The hand control of an air regulator turns a spindle when lifted 4 mm and is held from turning when pushed down. From the bonnet's roof as datum, the spindle offers a 7 mm square up to 11 mm and a 6.8 mm round head up to 18.5 mm; on the roof stand twelve even ribs, 2.6 mm wide and 3 mm high, between radii of 11 and 17 mm. Below the roof the bonnet has a 38 mm rim with its underside at 5.5 mm, a 37.6 mm bead at 7.4 mm, a 36 mm neck, and a 44 mm body from 49 mm down. A lock slide, 16.4 mm wide on a foot 18.8 by 2 mm, runs 12 mm forward with its sole 11.3 mm up; two sprung ridges, 0.8 mm high, sit 6 mm ahead of the axis. Hand torque reaches 2.5 Nm, and 20,000 are needed yearly.

Acetal slides well on the bonnet and lets snap fingers flex often, and moulding forms every feature at once. The shell is 51.4 mm across with 2.4 mm walls and four grip ribs.

A square socket drives the spindle. Lifted, 7 mm of it stays engaged, and 2.5 Nm gives about 22 MPa at the corners. Six dogs reach 2.8 mm down between the roof's ribs, so a 4 mm lift frees them.

Two fingers carry barbs that click over the bead and stop under the rim. Passing the rim bends them 0.8 mm over 18 mm, under 1% strain. They narrow to 6 mm at the barb, because the tool's halves shut on their sides and need 3 degrees there.

A T-slot across the top takes the lock slide, with two grooves 12 mm apart for its ridges. Slides in the tool form the slot's undercuts.

CAD program (FreeCAD, mm):

```python
"""Knob, pushed down. z counts from its lower edge, 51 mm below the bonnet's roof; the front is toward -y.
Constants ending in _Z count from a level 108 mm below the roof."""

import FreeCAD as App
import Part
from FreeCAD import Vector
from math import asin, cos, radians, sin, tan

DRAFT = 1
DEEP_DRAFT = 0.55
SHUT_OFF = 3  # draft where the halves of a mould shut on each other
PLAY = 0.2  # a side, between mouldings
ROOF_Z = 108
TEETH = 12
TOOTH_W = 2.6
SQUARE = 7
KNOB_Z, KNOB_D, KNOB_H, KNOB_CROWN, KNOB_WALL, GRIPS, GRIP_H = 57, 51.4, 75.5, 3.5, 2.4, 4, 58
BARB_Z = 98.5
FINGER_W = 6
FINGER_Y = 19.2
SLIDE_Z, SLIDE_W, SLIDE_FOOT_W, SLIDE_WALL = 119.3, 16.4, 18.8, 2
LOCK_TRAVEL = 12
DETENT_X = 5.4
DETENT_Y = -6
DETENT_W = 2.4
DETENT_H = 0.8
DETENT = [(-DETENT_H - 0.2, 0), (-0.2, -DETENT_H), (0.2, -DETENT_H), (DETENT_H + 0.2, 0)]


def lean(length, angle=DEEP_DRAFT):
    return abs(length) * tan(radians(angle))


def polar(shape, *angles):
    """Copies of a shape, turned about z."""
    return [shape.rotated(Vector(0, 0, 0), Vector(0, 0, 1), angle) for angle in angles]


def prism(width, *outline):
    """Extrudes an outline of (y, z) evenly to both sides of the YZ plane."""
    points = [Vector(-width / 2, y, z) for y, z in outline]
    return Part.Face(Part.makePolygon(points + points[:1])).extrude(Vector(width, 0, 0))


def rectangle(w, h, z, corner=0):
    """A centred rectangular wire at height z, with rounded corners if asked."""
    x, y = w / 2 - corner, h / 2 - corner
    centres = [Vector(x, y, z), Vector(-x, y, z), Vector(-x, -y, z), Vector(x, -y, z)]
    if not corner:
        return Part.makePolygon(centres + centres[:1])
    arcs = [Part.makeCircle(corner, c, Vector(0, 0, 1), 90 * i, 90 * (i + 1)) for i, c in enumerate(centres)]
    edges = []
    for arc, following in zip(arcs, arcs[1:] + arcs[:1]):
        edges += [arc, Part.makeLine(arc.Vertexes[-1].Point, following.Vertexes[0].Point)]
    return Part.Wire(edges)


def pad(w, h, start, end, taper=0, corner=0):
    """A rectangular boss or pocket along z, w by h at its start and narrowing toward its end."""
    inset = lean(end - start, taper)
    return Part.makeLoft([
        rectangle(w, h, start, corner),
        rectangle(w - 2 * inset, h - 2 * inset, end, max(corner - inset, 0)),
    ], True, True)


def knob_form(inset=0):
    """The knob's crowned outside, or the room inside a wall of that thickness."""
    r, high = KNOB_D / 2 - inset, KNOB_H - inset
    neck = r - lean(GRIP_H)
    rim = neck - 0.3
    crown_r = (rim**2 + KNOB_CROWN**2) / (2 * KNOB_CROWN)
    half = asin(rim / crown_r) / 2
    apex = Vector(0, 0, high + KNOB_CROWN)
    middle = apex + Vector(0, crown_r * sin(half), crown_r * (cos(half) - 1))
    side = Part.makePolygon([
        apex, Vector(0, 0, 0), Vector(0, r, 0), Vector(0, neck, GRIP_H), Vector(0, rim, high)
    ])
    crown = Part.Arc(Vector(0, rim, high), middle, apex).toShape()
    section = Part.Face(Part.Wire(side.Edges + [crown]))
    return section.revolve(Vector(0, 0, 0), Vector(0, 0, 1), 360)


def finger_form(*outline):
    """An outline at each of the knob's two fingers, between sides that narrow toward the barb"""
    finger = prism(2 * FINGER_W, *[(FINGER_Y + y, z) for y, z in outline])
    sides = pad(FINGER_W + 2 * lean(SLIDE_Z - BARB_Z, SHUT_OFF), KNOB_D, SLIDE_Z - KNOB_Z, 0, SHUT_OFF)
    return polar(finger.common(sides), 0, 180)


def finger_windows():
    """Openings above the barbs of the knob's fingers"""
    top, barb = SLIDE_Z - KNOB_Z, BARB_Z - KNOB_Z
    return finger_form((-3.8, top), (lean(top - barb), top), (0, barb), (lean(top - barb, SHUT_OFF) - 3.8, barb))


floor, hub, barb = SLIDE_Z - KNOB_Z - PLAY / 2, ROOF_Z - KNOB_Z, BARB_Z - KNOB_Z
under, top = floor - KNOB_WALL, KNOB_H + KNOB_CROWN

knob = knob_form()

# two curved wedges sunk in the crown
wedge = Part.makeCone(41.5 / 2 - lean(KNOB_CROWN, 5), 41.5 / 2, KNOB_CROWN, Vector(0, 0, KNOB_H))
wedge = wedge.cut(Part.makeCone(36.8 / 2, 36.8 / 2 - lean(KNOB_CROWN, 5), KNOB_CROWN, Vector(0, -2.2, KNOB_H)))
wedge = wedge.common(pad(13, KNOB_D, top, KNOB_H, 5).translated(Vector(-18, 0, 0)))
wedge = wedge.cut(knob_form(0.3))
knob = knob.cut(polar(wedge, 0, 180))

grip = pad(3.2, 5.5, 0, GRIP_H, DEEP_DRAFT, corner=1).translated(Vector(KNOB_D / 2 - 1, 0, 0))
knob = knob.fuse(polar(grip, *[i * 360 / GRIPS for i in range(GRIPS)])).removeSplitter()

room = knob_form(KNOB_WALL).cut(pad(SLIDE_FOOT_W + 4, KNOB_D, top, under, DRAFT))
knob = knob.cut(room)

# T-slot
knob = knob.cut(pad(SLIDE_W + 3 * PLAY, 2 * KNOB_D, top, floor, DEEP_DRAFT))
knob = knob.cut(pad(SLIDE_FOOT_W + 2 * PLAY, 2 * KNOB_D, floor, floor + SLIDE_WALL + 0.3))

# the slide's detents click in here
detent = prism(2 * DETENT_X + DETENT_W + 3 * PLAY, *DETENT)
for y in (DETENT_Y - LOCK_TRAVEL, DETENT_Y):
    knob = knob.cut(detent.translated(Vector(0, y, SLIDE_Z - KNOB_Z)))

knob = knob.fuse(pad(13.6, 13.6, under, hub, DRAFT, corner=3)).removeSplitter()

# six dogs between the bonnet's teeth
dog = pad(TOOTH_W, 30, under, hub + PLAY, DEEP_DRAFT)
knob = knob.fuse(polar(dog, -360 / TEETH, 0, 360 / TEETH)).removeSplitter()
knob = knob.cut(pad(SQUARE + 2 * PLAY, SQUARE + 2 * PLAY, hub, floor, DEEP_DRAFT))

fingers = finger_form((-1, under), (2.5, under), (1.8, barb - 2.5), (0, barb - 2.5), (-1, barb - 0.7))
knob = knob.fuse(fingers).removeSplitter()
knob = knob.cut(finger_windows())

result = knob.removeSplitter()
Part.show(result)
```
